A toothed belt in a robot's wrist can wander toward the housing. Something has to keep it on its pulley on the inner side.

Measured from the shaft's axis and the pulley's inner face: the shaft is 20 mm in diameter and plain at that place, its key starting 1.5 mm inside the pulley. The pulley is 59.75 mm across and 21 mm wide; the belt is 20 mm wide and its back runs at 64.75 mm diameter. A spacer sleeve, 26 mm outside, stands behind and is cut to suit your thickness, up to 2 mm: on one of the shafts a fixed cap, 60 mm across, ends 2.5 mm behind the pulley's inner face. The whole stack is clamped endwise by a screw at the shaft's end.

80 mm across is free. The belt only brushes against the part, in either direction, at up to 3,400 rpm. Dry and closed in. 1,600 a year.

The belt needs only a low wall beside the pulley. A flat disc gives that, clamped between sleeve and pulley, with no fastening of its own.

I make it 68 mm in diameter. That stands 1.6 mm over the belt's back, so the belt can't climb it, and stays well inside the free 80 mm.

Thickness is 1.5 mm, which leaves 1 mm to the fixed cap. The belt pushes the disc away from the pulley, so only the sleeve backs it, and 21 mm of rim stands free. The side force is slight: even 50 N, carried by half the disc on a lever of 20 mm, bends it by less than 0.1 mm and stresses it to about 65 MPa, against the 235 MPa at which S235 yields.

The bore is 20.3 mm, a loose fit on the shaft. It needs no keyway, because the disc goes on before the key, and clamping makes it turn with the pulley.

It is laser-cut from S235 sheet, flat and the same on both sides. Zinc plating keeps rust off the face that the belt rubs on.

The part in CadQuery (millimetres):

```python
"""Inner belt guide."""

import cadquery as cq


def make_ring(bore, outside, width):
    """A bearing ring, bush or washer."""
    return cq.Workplane("XY").circle(outside / 2).circle(bore / 2).extrude(width)


SHAFT_D = 20
GUIDE_D, GUIDE_T = 68, 1.5  # the discs that keep a belt on its pulley
INNER_GUIDE = (SHAFT_D + 0.3, GUIDE_D, GUIDE_T)

result = make_ring(*INNER_GUIDE)
```
